Before a clock is carried, a sprung plunger rises from its floor and lifts the balance. This bush guides the plunger and houses its spring. Heights are from the floor's top face, on the plunger's axis.

- Floor: 2 mm brass with a 13 mm hole. The shelf is 33 mm below.
- Plunger: 5.96 mm in diameter, foot at −15.5 mm when drawn down. A collar on it, 9 mm across, then has its underside at 6.6 mm and must have something to land on.
- Spring under the plunger: 5.6 mm outside, 10 mm long when the plunger is down, pushing with 27 N, and with 18 N when locked.
- A 7 mm shaft comes in from the right at −10 mm and ends 3.3 mm from the axis. Its 2 mm crank pin reaches the axis and circles at 1.5 mm.
- A 2 mm dowel from the right at −4 mm keys the plunger.
- 400 a year.

When the lock is on, the spring pushes the bush down with 18 N. A flange 16 mm across and 2 mm thick rests on the floor and takes that. Below it a 13.08 mm band presses into the hole, and the rest of the body is 12.5 mm, so it drops through freely.

The 6 mm bore is blind. It ends at −25.5 mm, just where the spring's foot must be, with 1.5 mm of metal under it.

Above the flange a 9.5 mm neck rises to 6.3 mm. It lengthens the plunger's guide, and its end stops the collar after 0.3 mm.

From the right, a 7.1 mm socket takes the shaft's end and holds it for about 3 mm. It opens into the bore, so the crank pin can reach the plunger. A 1.98 mm hole above it holds the key dowel by a press fit.

The bush is turned from C360 brass, cross-drilled in a jig, polished and gilt.

The part in OpenSCAD (millimetres):

```openscad
// Lock bush.

$fn = 96;

WIDE_PRESS = 0.08;  // interference over 10 across
PIN_HOLE = 1.98;    // the reamer for a pressed 2 mm dowel
PLINTH_H = 31;
FLOOR_T = 2;
DECK = PLINTH_H + FLOOR_T;
BUSH_H = 6.3;
BUSH_D = 13;
BUSH_L = 27;
PLUNGER_D = 6;
PLUNGER_Z = 17.5;
LOCK_SPRING_L = 10;
LOCK_Z = 23;
SHAFT_D = 7;
KEY_Z = 29;

eps = 0.01;

side = (BUSH_D - 0.5) / 2;

module bush() {
    plunger_depth = DECK + BUSH_H - PLUNGER_Z + LOCK_SPRING_L;
    difference() {
        union() {
            translate([0, 0, -BUSH_L]) cylinder(r = side, h = BUSH_L + eps);
            translate([0, 0, -FLOOR_T]) cylinder(d = BUSH_D + WIDE_PRESS, h = FLOOR_T + eps);
            cylinder(d = 16, h = 2);
            cylinder(d = 9.5, h = BUSH_H);
        }
        translate([0, 0, BUSH_H - plunger_depth])
            cylinder(d = PLUNGER_D, h = plunger_depth + eps);
    }
}

// under the floor
lock_d = SHAFT_D + 0.1;
lock_depth = side - 2;

module lock_hole() {
    translate([side, 0, LOCK_Z - DECK])
        rotate([0, -90, 0])
            rotate_extrude()
                polygon([
                    [0, -eps],
                    [lock_d / 2, -eps],
                    [lock_d / 2, lock_depth],
                    [0, lock_depth + 0.3 * lock_d]
                ]);
}

module pin_hole() {
    translate([0, 0, KEY_Z - DECK])
        rotate([0, 90, 0])
            cylinder(d = PIN_HOLE, h = side + eps);
}

difference() {
    bush();
    lock_hole();
    pin_hole();
}
```
